- Limits the turn of a robot's column: it travels with the column and strikes a fixed polyurethane buffer at 157° either way.
- Datum: the column's upright axis and the underside of the column's ear, where the part is fixed.
- Ear: lies straight behind the axis when the column stands at 0°, and reaches out to radius 195 mm. Two M12 screws come down through it at radius 179.5 mm, 28 mm apart, and reach 17.5 mm below it.
- Buffers: Ø30 mm, centred 178 mm forward of the axis and 41 mm below the ear. Their faces stand 45 mm to either side of the fixed centre line.
- Inside lies a fixed drum of radius 163 mm that it must not touch.
- Worst hit: 45 kN, square to the buffer.
- Indoors, 1,000 a year.

At 157° the part stands 180 − 157 = 23° short of the buffers' centre line. Flanks that lean by 23° therefore meet the buffer face squarely. The width at radius 179.5 follows from the contact: 2 × (179.5 sin 23° − 45) / cos 23° = 54.6 mm.

That shape is a piece of 60 × 25 mm flat bar with two slanting saw cuts, so no milling is needed. The 25 mm lies radially, from 167 to 192 mm. This leaves 4 mm to the drum, and the outer corners stay under the ear. The 60 mm hangs down and covers the buffer's full height, which ends 56 mm below the ear.

The hit acts 41 mm below the seat: 45 × 0.041 = 1.85 kN m. I estimate 55 kN of pull on the M12 nearer the buffer, against 70 kN proof load in class 10.9. But the hit also shears the screws: 22.5 kN each, and 45 × 12.8 / 28 = 20.6 kN from the twist, as it passes 178 − 179.5 cos 23° = 12.8 mm beside their middle. At 67° to each other these make 36 kN. Pull and shear together come to √(55² + 3 × 36²) = 83 kN, friction left out, and class 10.9 yields at 79 kN. The screws must therefore be class 12.9, which yields at 91 kN. C45 gives those threads strength over the 17.5 mm that the screws reach in. Powder coat covers it, except the seat and the threads: these are masked, as coat in the joint would creep and slacken the screws.

The part in FreeCAD (millimetres):

```python
"""Stop dog. Z is the column's axis, and X points forward with the column at 0 degrees.
The ear's underside, where the part is fixed, lies at z = 235; the part hangs below it on the -X side."""

import math
import FreeCAD as App
import Part
from FreeCAD import Vector

PITCH = {3: 0.5, 4: 0.7, 5: 0.8, 6: 1.0, 8: 1.25, 10: 1.5, 12: 1.75, 16: 2.0}


def polar(r, angle):
    return r * math.cos(math.radians(angle)), r * math.sin(math.radians(angle))


LARGE_SEAT1 = 40  # the column's reducer; its heights run up from its output face
A1_Z = 195
DISC_Z = A1_Z + LARGE_SEAT1
STOP_W = 40
A1_STOP = 157
A1_BUFFER_H = 25
DOG_R = 179.5
DOG_T = 25
DOG_H = 60
DOG_LEAN = 180 - A1_STOP  # its flanks meet the buffers squarely
DOG_W = round(2 * (polar(DOG_R, DOG_LEAN)[1] - STOP_W / 2 - A1_BUFFER_H) / polar(1, DOG_LEAN)[0], 1)
DOG_SCREWS = [(-DOG_R, -14), (-DOG_R, 14)]


def drill_size(d):
    return round(d - PITCH[d] + 0.01, 1)


def drill_depth(d, depth):
    """Blind holes are drilled deeper than they are tapped or reamed."""
    return depth + 2 * PITCH[d]


def tapped(x, y, z, d, depth):
    core, deep = drill_size(d) / 2, drill_depth(d, depth)
    tip = core / math.tan(math.radians(140 / 2))
    thread = Part.makeCylinder(d / 2, depth, Vector(x, y, z - depth))
    drill = Part.makeCylinder(core, deep - depth, Vector(x, y, z - deep))
    cone = Part.makeCone(0, core, tip, Vector(x, y, z - deep - tip))
    return thread.multiFuse([drill, cone])


flank = [(-DOG_R - s * DOG_T / 2, DOG_W / 2 + s * DOG_T / 2 * math.tan(math.radians(DOG_LEAN))) for s in (-1, 1)]
points = [Vector(x, y, DISC_Z - DOG_H) for x, y in flank + [(x, -y) for x, y in flank[::-1]]]
part = Part.Face(Part.makePolygon(points + points[:1])).extrude(Vector(0, 0, DOG_H))
for x, y in DOG_SCREWS:
    part = part.cut(tapped(x, y, DISC_Z, 12, 21))

result = part
Part.show(result)
```
